The rubber facing on a robot's pedal shoe would peel from its top edge as the pedal slides along it. A small cover has to protect that edge.

- The shoe's top is a flat 42 mm wide and 8 mm deep, in aluminium.
- The glued rubber in front of it is 4 mm thick at this edge. It curves forward below, to a crown 3 mm further out.
- The cover must never touch the pedal, or catch on a cable.
- It must come off when the rubber is renewed.
- Only rubbing forces act on it.
- Needed: 60 a year.

A flat bar is enough. It measures 42 by 10 mm, so it covers the shoe's 8 mm and half the rubber's 4 mm. The rubber's crown stands 5 mm further forward than the bar, which keeps the bar off a flat pedal face that is parallel to the shoe. But a pedal swings about its pivot while the shoe stays upright. If the bar were 12 mm deep and flush with the rubber's edge, a flat face that leans more than 5° toward it would meet its upper front edge. So its front stands 2 mm behind the rubber's edge: even with the rubber squeezed by 1 mm, a face can lean 18° before it touches.

It is milled from 6061-T6, 3 mm thick. That depth takes the countersinks of two M3 screws, 1.7 mm deep, so no heads stand up to catch a cable. The screws sit 14 mm either side of the middle, centred on the shoe's 8 mm edge and not on the bar, which leaves 4 mm of shoe on each side of the thread's axis. The corners are rounded to 1 mm. Two screws out, and the rubber can be replaced.

The model, in FreeCAD:

```python
"""Pad bar. Covers the pad's upper edge, so that the pedal can't peel it."""

import FreeCAD as App
import Part
from FreeCAD import Vector

CLEAR = {3: 3.4, 4: 4.5, 5: 5.5, 6: 6.6, 8: 9.0}
SUNK = 2.24  # ISO 10642 head, in thread diameters
PAD_W = 42
PAD_T = 4
SHOE_T = 8
PAD_BAR_T = 3
PAD_BAR_BACK = 2  # from the rubber's edge back to the bar's front, so that a leaning pedal clears the bar
PAD_SCREW = 14


def countersink(part, points, d, depth):
    down = Vector(0, 0, -1)
    for point in points:
        head = Part.makeCone(SUNK * d / 2, CLEAR[d] / 2, (SUNK * d - CLEAR[d]) / 2, point, down)
        hole = Part.makeCylinder(CLEAR[d] / 2, depth, point, down)
        part = part.cut(hole).cut(head)
    return part


front = PAD_BAR_BACK - SHOE_T / 2 - PAD_T
part = Part.makeBox(PAD_W, SHOE_T / 2 - front, PAD_BAR_T, Vector(-PAD_W / 2, front, 0))
part = part.makeFillet(1, [e for e in part.Edges if e.BoundBox.ZLength > PAD_BAR_T / 2])
part = countersink(part, [Vector(k * PAD_SCREW, 0, PAD_BAR_T) for k in (-1, 1)], 3, PAD_BAR_T)

result = part.removeSplitter()
Part.show(result)
```
